The robot's column stands on a flat hollow base: a 6 mm top plate on two long side walls. Design the walls that run across it.

The side walls' inner faces are 750 mm apart. The top plate's underside is 194 mm above the floor, which the walls must not touch. One wall closes the rear end and also holds a bar for the levelling feet; the other two stand before and behind the column, 365 mm between centres. If power fails with the arm moving, its brakes can put 1,200 Nm into the column's foot. The base is welded throughout and stands on a factory floor that gets mopped. With three in each base, 900 are needed a year.

Split between the two walls at the column, 1,200 Nm makes a force of 1,200 / 0.365 = 3.3 kN on each. Taken as a beam over 750 mm with that force in the middle, a wall sees 620 Nm. A plate 5 mm thick and 189 mm high has a section modulus of 29,800 mm³, so the stress is 21 MPa, low for S235.

The height leaves 5 mm above the floor. The length is the full 750 mm, so both ends meet the side walls for welding. No position needs a hole, so one plain laser-cut rectangle serves all three, and it can't be fitted the wrong way round. Powder coating follows after the whole base is welded.

The model, in CadQuery:

```python
"""Cross wall, drawn lying flat: length along x, height along y, thickness up from z = 0. The origin is the middle of one face."""

import cadquery as cq

DECK_Z, DECK_T, BASE_WALL, BASE_LOW = 200, 6, 5, 5
BASE_W = 760
WALL_H = DECK_Z - DECK_T - BASE_LOW

length = BASE_W - 2 * BASE_WALL
width = WALL_H
t = BASE_WALL

result = cq.Workplane("XY").rect(length, width).extrude(t)
```
